- Carries a servo motor's fixed bearing, brake, connectors and encoder.
- Datum: front joint, z = 0, on the axis; y up. Rear joint z = 42, 72 mm wide; connector roof y = 44.
- Brake housing: 63 mm socket, 5.3 deep, O-ring; M4 threads on a 54 mm circle at 50, 130, 235, 305°.
- Bearing: 32 x 10 mm from z = 2; 82 N radial, 230 N rearward.
- Brake: 45 mm across, in front of z = 0, its pilot pressing the bearing; M3 threads on a 39 mm circle at 30, 150, 270°.
- Seven leads pass on top, between radius 22.9 and 27.4; their plugs measure up to 3.6 x 11.9 mm across.
- Plug holder: two M3 screws, same circle, 210 and 330°, at z = 14.5.
- Connectors: z = 25, x = ±14; M3 screws on 19.8 mm squares.
- Encoder plate: M2.5 screws, radius 31.5, 155 and 335°.
- Cover: M4 screws at (±30.5, 33), (-30.5, -26.5), (30.5, -28.5).
- Earth lug: M4.
- 6,000 a year.

One piece must centre the bearing and brake on the front register, so these are turned in one clamping. The rest is a wiring box, which a gravity die casting in A356 forms with a core, plus a slide for the two connector openings.

The bearing sits against a shoulder at z = 12, which takes the rearward thrust. The brake's pilot enters the same 32 mm bore and clamps the outer ring. A 40 mm hub leaves 4 mm of wall round it, but only 1.8 mm beside the five holes for the brake's and the plug holder's screws, where bosses back it from outside.

The shield screws pass through the floor and the spigot, inside the O-ring, so water cannot reach them. A curved window, 6 mm wide over 40°, lets each plug through on its lead.

Side walls are 3.5 mm. The roof is 4.5 mm over the openings but 9.5 mm where the connector screws stand, enough for blind M3 threads. The front of the raised part slopes at 45°.

CAD program (CadQuery, mm):

```python
"""Rear shield."""

from math import cos, radians, sin, tan
import cadquery as cq

FRAME, BEVEL = 72, 7
HALF = FRAME / 2
X_SHIELD = 188
X_COVER = 230
SHIELD_L = X_COVER - X_SHIELD
STOCK, SKIM, DRAFT, CORE_DRAFT, CAST_R, LEAD_IN = 1, 0.5, 0.7, 1.5, 1.5, 0.5
SHIELD_REGISTER = 63
REGISTER_PLAY = 0.03
SPIGOT_L = 5
GROOVE_DEPTH = 1.2
GROOVE_W = 2
GROOVE_AT = 1.5
BRAKE_WAY = 46.4
ROOF, SHIELD_WALL, SHIELD_FLOOR = 44, 3.5, 6
COVER_SCREW_X, COVER_SCREW_TOP, COVER_SCREW_LOW = 30.5, 33, -26.5
COVER_KEY = 2  # the lower screw at +x stands lower by this, so that the cover fits one way only
SHIELD_CIRCLE, SHIELD_ANGLES, SHIELD_HOLE, SPOT_FACE = 54, (50, 130, 235, 305), 4.3, 7.6  # inside the O-ring, and fitting one way only
SHIELD_SEAT = SHIELD_FLOOR - SKIM
REAR_BEARING, REAR_BEARING_AT, REAR_HUB_D, REAR_HUB_L, REAR_HUB_BORE = (12, 32, 10), 2, 40, 14.5, 27  # 6201, fixed
WINDOW_R, WINDOW_W, WINDOW_SPAN = 25.5, 6, 40  # it passes each lead with its plug on
EARTH_AT = (27, 20)
EARTH_SEAT = 14
X_CONNECTOR, CONNECTOR_PITCH, CONNECTOR_HOLES, CONNECTOR_WAY = 213, 28, 19.8, 17
BRAKE_CIRCLE = 39
HOLDER_RELIEF = 6  # its screws' holes are tapped from the brake face, behind a counterbore this deep
EAR_R = 31.5
EAR_ANGLE = 155
PITCH = {2: 0.4, 2.5: 0.45, 3: 0.5, 4: 0.7, 5: 0.8}
CLEARANCE = {2: 2.4, 2.5: 2.9, 3: 3.4, 4: 4.5, 5: 5.5}
TAPS = {"cover": (4, 10.5), "earth": (4, 7.5), "coupling": (2.5, 6.5), "connector": (3, 6.1)}  # size and depth


def polar(r, angle):
    return r * cos(radians(angle)), r * sin(radians(angle))


def pinwheel(x, y):
    return [(x, y), (-y, x), (-x, -y), (y, -x)]


SHIELD_SCREWS = [polar(SHIELD_CIRCLE / 2, a) for a in SHIELD_ANGLES]
COVER_SCREWS = [(COVER_SCREW_X, COVER_SCREW_TOP), (-COVER_SCREW_X, COVER_SCREW_TOP), (COVER_SCREW_X, COVER_SCREW_LOW - COVER_KEY), (-COVER_SCREW_X, COVER_SCREW_LOW)]
BRAKE_SCREWS = [polar(BRAKE_CIRCLE / 2, a) for a in (30, 150, 270)]
HOLDER_SCREWS = [polar(BRAKE_CIRCLE / 2, a) for a in (210, 330)]
EARS = [polar(EAR_R, EAR_ANGLE + a) for a in (0, 180)]
POWER_Y, SIGNAL_Y = CONNECTOR_PITCH / 2, -CONNECTOR_PITCH / 2
CONNECTOR_SCREWS = [(X_CONNECTOR + dx, y + dy) for y in (POWER_Y, SIGNAL_Y) for dx, dy in pinwheel(CONNECTOR_HOLES / 2, CONNECTOR_HOLES / 2)]


def turned(points):
    """A closed outline of (radius, z), revolved about the axis."""
    return cq.Workplane("XZ").polyline(points).close().revolve()


def drilled_hole(d, depth):
    """Points down from its mouth and ends in a 140 degree point."""
    return turned([(0, 0), (d / 2, 0), (d / 2, -depth), (0, -depth - d / 2 * tan(radians(20)))])


def tapped_hole(d, depth):
    """The tap drill goes three pitches deeper than the thread."""
    thread = cq.Workplane("XY").circle(d / 2).extrude(-depth)
    return drilled_hole(d - PITCH[d], depth + 3 * PITCH[d]).union(thread)


def frame_section(roof):
    """The bevelled square of the body; the rear sections have a higher roof."""
    return (
        cq.Sketch()
        .push([(0, (roof - HALF) / 2)])
        .rect(FRAME, roof + HALF)
        .reset()
        .vertices()
        .chamfer(BEVEL)
        .reset()
        .vertices()
        .fillet(1.5)
        .reset()
    )


def spigot():
    """From the joint face to the tip: a spigot with its O-ring groove and lead-in."""
    r, floor = (SHIELD_REGISTER - REGISTER_PLAY) / 2, SHIELD_REGISTER / 2 - GROOVE_DEPTH
    steps = [(r, 0), (r, GROOVE_AT), (floor, GROOVE_AT), (floor, GROOVE_AT + GROOVE_W), (r, GROOVE_AT + GROOVE_W), (r, SPIGOT_L - LEAD_IN), (r - LEAD_IN, SPIGOT_L)]
    return turned([(0, 0), *[(radius, -z) for radius, z in steps], (0, -SPIGOT_L)])


def arc_slot(r, span, width, z, height):
    """A curved slot above the axis."""
    inner, outer = r - width / 2, r + width / 2
    start, end = 90 - span / 2, 90 + span / 2
    return (
        cq.Workplane("XY", origin=(0, 0, z))
        .moveTo(*polar(inner, start))
        .threePointArc(polar(inner, 90), polar(inner, end))
        .tangentArcPoint(polar(outer, end), relative=False)
        .threePointArc(polar(outer, 90), polar(outer, start))
        .tangentArcPoint(polar(inner, start), relative=False)
        .close()
        .extrude(height)
    )


def wiring_room_section():
    """Inside of the rear shield, with bosses for the cover, connector and coupling screws"""
    inside = HALF - SHIELD_WALL
    half = [(25.5, -inside), (25.5, -22), (inside, -22), (inside, 28.5), (26, 28.5), (26, 34.5), (19.5, 34.5), (19.5, ROOF - 4.5), (7.5, ROOF - 4.5), (7.5, 34.5)]
    return (
        cq.Sketch()
        .polygon([*half, *[(-x, y) for x, y in reversed(half)], half[0]])
        .vertices()
        .fillet(2.2)
        .reset()
        .push([(x + 3 * x / abs(x), y) for x, y in EARS])
        .slot(6, 6, mode="s")
        .reset()
        .vertices()
        .filter(lambda v: abs(abs(v.Center().x) - inside) < 0.01 and abs(v.Center().y) < 18)
        .fillet(1.5)
        .reset()
    )


def hub_section():
    """The bearing hub with the bosses of the brake's and the holder's screws"""
    return (
        cq.Sketch()
        .circle(REAR_HUB_D / 2)
        .push([*BRAKE_SCREWS, *HOLDER_SCREWS])
        .circle(4.2)
        .reset()
        .clean()
        .vertices()
        .filter(lambda v: abs(v.Center().y) > 1 and abs(v.Center().x ** 2 + v.Center().y ** 2 - REAR_HUB_D ** 2 / 4) < 0.1)
        .fillet(1.5)
        .reset()
    )


def pedestal_hip(wall=0.0):
    """The wedge that slopes the pedestal's front at 45 degrees."""
    foot = HALF - 2.5 - wall * 2 ** 0.5
    return (
        cq.Workplane("YZ")
        .polyline([(foot, -2), (ROOF + 2, -2), (ROOF + 2, ROOF - foot)])
        .close()
        .extrude(HALF + 1, both=True)
    )


def connector_ways():
    """The two openings under the connectors"""
    return (
        cq.Workplane("XZ", origin=(0, ROOF + 2, 0))
        .pushPoints([(y, X_CONNECTOR - X_SHIELD) for y in (POWER_Y, SIGNAL_Y)])
        .circle(CONNECTOR_WAY / 2 + 0.5)
        .extrude(13, taper=3)
    )


def wiring_room():
    """The cored inside, round the bearing hub and the seat of the earth lug"""
    back = SHIELD_L + STOCK
    room = (
        cq.Workplane("XY", origin=(0, 0, back))
        .placeSketch(wiring_room_section())
        .extrude(SHIELD_FLOOR - back, taper=CORE_DRAFT)
        .faces("<Z")
        .edges()
        .fillet(0.5)
    )
    hub = (
        cq.Workplane("XY", origin=(0, 0, SHIELD_FLOOR))
        .placeSketch(hub_section())
        .extrude(REAR_HUB_L - SHIELD_FLOOR, taper=3)
    )
    room = room.cut(hub)
    hub_foot = room.faces("<Z").val().innerWires()[0].Edges()
    room = room.newObject(hub_foot).fillet(CAST_R)
    earth_seat = (
        cq.Workplane("XY", origin=(EARTH_AT[0] + 5, EARTH_AT[1] + 5, SHIELD_FLOOR))
        .placeSketch(cq.Sketch().rect(19.4, 19.4).vertices().fillet(4.5).reset())
        .extrude(EARTH_SEAT - SHIELD_FLOOR, taper=3)
    )
    return room.cut(earth_seat).cut(pedestal_hip(SHIELD_WALL))


def shield_body():
    """The drafted casting, with its joint faces and its roof machined"""
    back = SHIELD_L + STOCK
    return (
        cq.Workplane("XY", origin=(0, 0, back))
        .placeSketch(frame_section(ROOF + STOCK + 0.3))
        .extrude(-back, taper=DRAFT)
        .cut(pedestal_hip())
        .union(spigot())
        .cut(wiring_room())
        .cut(connector_ways())
        .intersect(cq.Workplane("XY", origin=(0, ROOF - FRAME, SHIELD_L - FRAME)).box(2 * FRAME, 2 * FRAME, 2 * FRAME))
    )


SHIELD_BORES = [(BRAKE_WAY / 2 + LEAD_IN, -SPIGOT_L), (BRAKE_WAY / 2, LEAD_IN - SPIGOT_L), (BRAKE_WAY / 2, 0), (REAR_BEARING[1] / 2 + LEAD_IN, 0),
                (REAR_BEARING[1] / 2, LEAD_IN), (REAR_BEARING[1] / 2, REAR_BEARING_AT + REAR_BEARING[2]),
                (REAR_HUB_BORE / 2, REAR_BEARING_AT + REAR_BEARING[2]), (REAR_HUB_BORE / 2, REAR_HUB_L)]

shield = (
    shield_body()
    .cut(turned([(0, -SPIGOT_L), *SHIELD_BORES, (0, REAR_HUB_L)]))
    .cut(arc_slot(WINDOW_R, WINDOW_SPAN, WINDOW_W, -SPIGOT_L, SPIGOT_L + SHIELD_FLOOR))
    .copyWorkplane(cq.Workplane("XY", origin=(0, 0, REAR_HUB_L)))
    .pushPoints(SHIELD_SCREWS)
    .cboreHole(SHIELD_HOLE, SPOT_FACE, REAR_HUB_L - SHIELD_SEAT)
    .pushPoints(BRAKE_SCREWS)
    .hole(CLEARANCE[3])
    .pushPoints(HOLDER_SCREWS)
    .hole(3)  # M3, through
)

relief = drilled_hole(CLEARANCE[3], HOLDER_RELIEF).rotate((0, 0, 0), (1, 0, 0), 180)
for x, y in HOLDER_SCREWS:
    shield = shield.cut(relief.translate((x, y, 0)))

for name, places, z in (("cover", COVER_SCREWS, SHIELD_L), ("coupling", EARS, SHIELD_L), ("earth", [EARTH_AT], EARTH_SEAT)):
    tapped = tapped_hole(*TAPS[name])
    for x, y in places:
        shield = shield.cut(tapped.translate((x, y, z)))

tapped = tapped_hole(*TAPS["connector"]).rotate((0, 0, 0), (1, 0, 0), -90)
for x, y in CONNECTOR_SCREWS:
    shield = shield.cut(tapped.translate((y, ROOF, x - X_SHIELD)))

result = shield
```
